Across an engine trolley, this member ties two sloping side braces together and carries the engine mount on two M10 bolts. The braces' inner faces are 505 mm apart and 40 mm high; the bolts run fore and aft, level, 160 mm to each side of the middle, each inside a spacer 16 mm across. With bumps in the floor each bolt presses down with 3.4 kN, and 24 trolleys are built a year.

Each bolt stands 92.5 mm in from its brace, so the beam bends with 3,400 × 92.5 = 315 N m between the bolts. A square box of 40 × 40 × 3 mm with rounded corners has a section modulus of 4,800 mm³, which gives 66 MPa. S235 takes that easily.

I saw it from stock to 505 mm, square at both ends, so it butts against the braces and is welded to them where they overlap.

The two holes are 16.2 mm, to let the spacers through both walls. They pass at mid-height, where bending stress is least, and cost only 2% of the stiffness. Holes from top to bottom would have weakened the walls that do the work. Paint goes on after welding.

CAD program (CadQuery, mm):

```python
"""Top beam."""

import cadquery as cq

TRUSS_Y = 160
BEAM_WALL = 3
SLEEVE_D = 16
RAIL = 35
RAIL_Y = 235
TOP_BEAM = 40


def box_section(width, height, wall):
    outer = cq.Sketch().rect(width, height).vertices().fillet(1.5 * wall)
    inner = cq.Sketch().rect(width - 2 * wall, height - 2 * wall).vertices().fillet(0.5 * wall)
    return outer.reset().face(inner, mode="s")


BEAM_HALF = RAIL_Y + RAIL / 2
SLEEVE_HOLE = SLEEVE_D + 0.2

beam = (
    cq.Workplane("XZ")
    .placeSketch(box_section(TOP_BEAM, TOP_BEAM, BEAM_WALL))
    .extrude(BEAM_HALF, both=True)
)

sleeve_holes = (
    cq.Workplane("YZ")
    .pushPoints([(-TRUSS_Y, 0), (TRUSS_Y, 0)])
    .circle(SLEEVE_HOLE / 2)
    .extrude(TOP_BEAM, both=True)
)

result = beam.cut(sleeve_holes)
```
